Background: a half-kilogram toy steers by driving its two rear wheels at different speeds while its front rollers skid. Grip at the rear decides whether it turns. This part is the rear tyre, 200,000 a year.

- Hub: a groove 17 mm across and 5.4 mm wide, between flanges 19 mm across and 1 mm wide. Two opposite keys, 2.4 mm wide and 0.8 mm high, cross the groove.
- The axle stands 12 mm above the floor.
- The wheel turns in an opening 25 mm across in the paw.
- Turning on the spot asks 0.6 N at the tread, with only 1.3 N resting on the wheel. A child's push raises that load to 11 N.
- It is fitted by hand, without cement, and must stay on.
- Hard floors and short carpet, indoors.

Turning needs a friction of 0.6 / 1.3 = 0.46, more than a hard plastic wheel gives on a smooth floor. A thermoplastic elastomer should reach it, and it can be injection moulded in one shot, without the curing that rubber needs.

The axle's height sets the outside at 24 mm as moulded. Stretched on the hub, the tyre grows to about 24.3 mm, which still leaves at least 0.3 mm all round in the paw's opening. The tread has 36 grooves, each 0.9 mm wide and 0.7 mm deep, with ribs about 1.2 mm wide between them that can bend and bite on carpet.

Inside, the tyre copies the hub's groove, flanges and keys, but is 0.45 mm smaller in diameter. It therefore sits stretched by 2.7% and holds without cement, while the keys carry the drive. It is 7.4 mm wide and covers both flanges, with about 2 mm of elastomer or more over them, so the hub's hard edges never reach the floor. The material is soft enough to be pulled off the mould's core over the inner step.

CAD program (FreeCAD, mm):

```python
"""Tyre."""

import math
import FreeCAD as App
import Part
from FreeCAD import Vector

WHEEL_D = 24
DRAFT = 0.6
X = Vector(1, 0, 0)
Y = Vector(0, 1, 0)
Z = Vector(0, 0, 1)
ORIGIN = Vector(0, 0, 0)

TYRE_W = 7.4
RIM_D = 17
TREAD_RIBS = 36
RIM_FLANGE, TYRE_STRETCH = 1, 0.45


def rim(d):
    """The hub's outside: a groove between two flanges, with two keys for the tyre."""
    flanges = [Part.makeCylinder(d / 2 + 1, RIM_FLANGE, Z * z) for z in (0, TYRE_W - RIM_FLANGE)]
    keys = Part.makeBox(d + 1.6, 2.4, TYRE_W, Vector(-(d + 1.6) / 2, -1.2, 0))
    return [*flanges, Part.makeCylinder(d / 2, TYRE_W), keys]


def tread_groove(length, width):
    """Across the tread at +x, growing by the draft upwards, with round inner corners."""
    height = TYRE_W + 1  # runs out above the tyre
    more = height * math.tan(math.radians(DRAFT))
    x0, x1 = (WHEEL_D - length) / 2, (WHEEL_D + length) / 2
    y = width / 2

    points = [Vector(x0, -y, 0), Vector(x1, -y, 0), Vector(x1, -y, height), Vector(x0 - more, -y, height)]
    middle = Part.Face(Part.makePolygon(points + points[:1])).extrude(Y * width)

    points = [Vector(x0, y, 0), Vector(x0, y + more, height), Vector(x0, y, height)]
    side = Part.Face(Part.makePolygon(points + points[:1])).extrude(X * length)

    corners = []
    for at, turn in ((Vector(x0, y, 0), 90), (Vector(x0, -y, 0), 180)):
        corners.append(Part.makeCone(0, more, height, at, Z, 90).rotated(at, Z, turn))

    return middle.multiFuse([side, side.mirror(ORIGIN, Y), *corners]).removeSplitter()


def make_tyre():
    """Stretched into the hub's groove."""
    step = 360 / TREAD_RIBS
    top = WHEEL_D / 2 - TYRE_W * math.tan(math.radians(DRAFT))
    # The cone's seam falls in a groove
    tyre = Part.makeCone(WHEEL_D / 2, top, TYRE_W).rotated(ORIGIN, Z, step / 2)
    groove = tread_groove(1.4, 0.9)
    tyre = tyre.cut([groove.rotated(ORIGIN, Z, (i + 0.5) * step) for i in range(TREAD_RIBS)])
    return tyre.cut(rim(RIM_D - TYRE_STRETCH))


result = make_tyre()
Part.show(result)
```
